Design the lower housing of the suction fan, which gathers the air and sends it into a duct. Use the fan's axis as centre, z from the glass. The wheel is 70 mm across, turns clockwise seen from above at 20,000 rpm and fills z 20.2 to 32.5. Air enters from below through its 32 mm eye, whose rim lies between z 20.8 and 22.2. You sit on a foam ring, 80 to 87.5 mm across, squeezed to z 17.4. Four bosses, 6.2 mm thick, rise to z 33.5 at (−33.5, 33.5), (36.5, 33.5), (36.5, −38.5) and (−42, −21). A flat lid screwed to them clamps you down. The duct's mouth starts at x −45 and is open from y −27.8 to −48.7. For y above −13, keep within x ±47. Flow is 2.8 l/s of damp air at 2,800 Pa. 150,000 a year.

Low pressure and damp air suit a PC-ABS moulding with 2 mm walls. All its walls rise from one floor, so the mould opens straight along the axis.

The inside is a volute of three quarter circles, each wider than the last. The gap round the wheel grows from just over 1 mm at the tongue to 11.5 mm before the outlet. The outlet is 16.5 × 14.1 mm, so 2.8 l/s leaves at about 12 m/s. It reaches 3 mm into the duct.

A ring round the intake stands 1 mm inside the wheel's eye, with 0.8 mm of air all round. This narrow path limits the air that leaks back from the high-pressure side.

The floor extends to 89 mm across to cover the foam ring, and four arms reach the bosses. Their 6.5 mm holes slip over the bosses and locate the housing. It needs no screws of its own, because the lid holds it.

The model, in OpenSCAD:

```openscad
// Fan scroll.

$fn = 180;
eps = 0.01;

WALL = 2.0;
FINE_DRAFT = 0.6;
BIG_BOSS = 6.2;
DECK_Z = 16.0;
GRILLE_R = [40.0, 35.0];
UNIT_Z = DECK_Z + 1.4;
EYE_R = 16.0;
BLADE_Z = [22.2, 30.0];
SCROLL_R = 39.0;
SCROLL_STEP = 3.0;
OUTLET_X = -48.0;
OUTLET_Y = -30.0;
SCROLL_TOP = 33.5;
FAN_LUGS = [[-33.5, 33.5], [36.5, 33.5], [36.5, -38.5], [-42.0, -21.0]];

floor_z = UNIT_Z + WALL;
a = SCROLL_STEP / 2;

// Points of an arc, without its last one.
function arc(centre, r, start, sweep, n = $fn / 4) =
    [for (i = [0 : n - 1])
        let (t = start + sweep * i / n)
        centre + r * [cos(t), sin(t)]];

module span(x0, x1, y0, y1) {
    translate([x0, y0]) square([x1 - x0, y1 - y0]);
}

// Three quarter circles that widen clockwise.
module volute(grow = 0) {
    r = SCROLL_R + grow;
    polygon(concat(
        arc([a, a], r, 180, -90),
        arc([a, -a], r + SCROLL_STEP, 90, -90),
        arc([-a, -a], r + 2 * SCROLL_STEP, 0, -90),
        [[-a, -a - r - 2 * SCROLL_STEP]]
    ));
}

// The quarter disc that leads from the outlet into the volute.
module tongue(grow = 0) {
    r = SCROLL_R + grow;
    polygon(concat(
        [[0, a]],
        arc([0, a], r - a, 270, -90),
        [[a - r, a]]
    ));
}

// The outlet toward -x.
module outlet(grow = 0, mouth = OUTLET_X) {
    span(mouth, -a, -a - SCROLL_R - grow - 2 * SCROLL_STEP, OUTLET_Y + grow);
}

module slice(z) {
    translate([0, 0, z]) linear_extrude(eps) children();
}

// The scroll drawn from z0 to z1 and narrowing by the draft angle on its way.
module scroll_prism(grow, mouth, z0, z1) {
    taper = abs(z1 - z0) * tan(FINE_DRAFT);
    hull() {
        slice(z0) volute(grow);
        slice(z1) volute(grow - taper);
    }
    hull() {
        slice(z0) tongue(grow);
        slice(z1) tongue(grow - taper);
    }
    hull() {
        slice(z0) outlet(grow, mouth);
        slice(z1) outlet(grow - taper, mouth + taper);
    }
}

module scroll_room() {
    scroll_prism(0, OUTLET_X - 6, SCROLL_TOP, floor_z - 2 * eps);
}

module fan_arms(width) {
    for (p = FAN_LUGS)
        hull() {
            translate(p) circle(d = width);
            translate(p - 20 * p / norm(p)) circle(d = width);
        }
}

module base_plate() {
    translate([0, 0, UNIT_Z])
        linear_extrude(WALL) {
            volute(WALL);
            tongue(WALL);
            outlet(WALL);
            circle(d = 2 * GRILLE_R[0] + 9);
            span(-44, -30, OUTLET_Y, FAN_LUGS[3][1]);
            fan_arms(BIG_BOSS + 4);
        }
}

module eye_bore() {
    r = EYE_R - 2.2;
    depth = BLADE_Z[0] - UNIT_Z + eps;
    translate([0, 0, UNIT_Z - eps])
        cylinder(h = depth, r1 = r - depth * tan(2), r2 = r);
}

module housing() {
    difference() {
        union() {
            base_plate();
            difference() {
                scroll_prism(WALL, OUTLET_X, floor_z - eps, SCROLL_TOP - eps);
                scroll_room();
            }
            translate([0, 0, floor_z - eps])
                cylinder(h = BLADE_Z[0] - 0.4 - floor_z + eps, d = 2 * EYE_R - 1.6);
        }
        eye_bore();
        for (p = FAN_LUGS)
            translate([p[0], p[1], UNIT_Z - eps])
                cylinder(h = WALL + 2 * eps, d = BIG_BOSS + 0.3);
    }
}

housing();
```
